The single front wheel of a sweeper turns in a fork. This housing holds the fork's two bearings under the frame.

Datum: the steering axis and the underside of a steel plate.
- The plate is 9.5 mm thick, with a 76.2 mm hole and four M8 threads on a 98 mm circle. A 1.5 mm splash cover lies under it.
- Lower bearing, 68 mm outside, 19 mm wide: its outer ring bears upward on a shoulder 46.3 mm below the datum. Upper bearing, 62 mm outside, 17.25 mm wide: it bears downward on a shoulder 1.7 mm above.
- Shaft seals, 68 × 8 mm below and 62 × 7 mm above, close the ends.
- The shaft between the bearings is up to 40 mm thick.
- A gear turns 35.7 mm above the datum; the fork's top is 112 mm below.
- Load: 2,000 N sideways at the ground, 436 mm below the datum.
- Wheel spray. 200 a year.

Both bearing seats must share one axis, so the housing is a single turned piece. Hollow bar of aluminium 6061-T6 saves boring out the middle.

It is 108 mm long. Each end has a bore 30 mm deep that takes bearing and seal together. Between them a 54 mm bore leaves shoulders of 7 mm below and 4 mm above, and clears the shaft. The seats are 0.025 mm under the rings' size, for a press fit.

The side load acts far below the bearings. With ring middles 62 mm apart, the lower one takes about 14.3 kN. Just under the flange that bends the 82 mm body by 14,300 × 42 / 43,950 = 14 MPa, so aluminium is ample.

A 76 mm spigot centres the head in the plate. The flange is 114 mm across and 10 mm thick, with four 9 mm holes. Below it the body is held to 82 mm, so M8 heads clear it by 1.5 mm. It gets no coat, because bare 6061 stands up to the spray.

The part in CadQuery (millimetres):

```python
"""Steering head. z runs up the steering axis from the head's lower end; the brief's datum, the plate's underside, lies at z = 76.3."""

import cadquery as cq

THIN = 1.52
SKIN = 1.9
DECK_T = 2.28
HEAVY = 9.53
CLEAR = {3: 3.4, 4: 4.5, 5: 5.5, 6: 6.6, 8: 9, 10: 11, 12: 13.5}  # ISO 273 medium
TAPER_OD = 62
LOWER_OD = 68
N7 = -0.025
BELT_Z = 450
DECK_Z = BELT_Z - SKIN
FRAME_Z = DECK_Z - DECK_T
HEAD_Z, HEAD_L, HEAD_D, HEAD_FOOT, HEAD_FLANGE, HEAD_PCD, HEAD_SEAT, HEAD_BORE = 360, 108, 76, 82, 114, 98, 30, 54  # steering head

FLANGE_Z = FRAME_Z - HEAVY - THIN - HEAD_Z
FLANGE_T = 10
CHAMFER = 0.8

# foot, flange and barrel
head = (
    cq.Workplane("XY")
    .circle(HEAD_FOOT / 2)
    .extrude(FLANGE_Z - FLANGE_T)
    .faces(">Z")
    .workplane()
    .circle(HEAD_FLANGE / 2)
    .extrude(FLANGE_T)
    .faces(">Z")
    .workplane()
    .circle(HEAD_D / 2)
    .extrude(HEAD_L - FLANGE_Z)
)

# bore with a bearing seat at each end
head = (
    head.faces(">Z")
    .workplane()
    .cboreHole(HEAD_BORE, TAPER_OD + N7, HEAD_SEAT)
    .faces("<Z")
    .workplane()
    .hole(LOWER_OD + N7, HEAD_SEAT)
)

# outside corners: both ends, the flange's rim and the bore's shoulders
head = head.faces("<Z or >Z").edges().chamfer(CHAMFER)
head = head.edges("%CIRCLE").edges(cq.selectors.RadiusNthSelector(-1)).chamfer(CHAMFER)
head = head.edges("%CIRCLE").edges(cq.selectors.RadiusNthSelector(0)).chamfer(CHAMFER)

# screw holes through the flange
screw_holes = (
    cq.Workplane("XY", origin=(0, 0, FLANGE_Z - FLANGE_T))
    .polarArray(HEAD_PCD / 2, 45, 360, 4)
    .circle(CLEAR[8] / 2)
    .extrude(FLANGE_T)
)

result = head.cut(screw_holes)
```
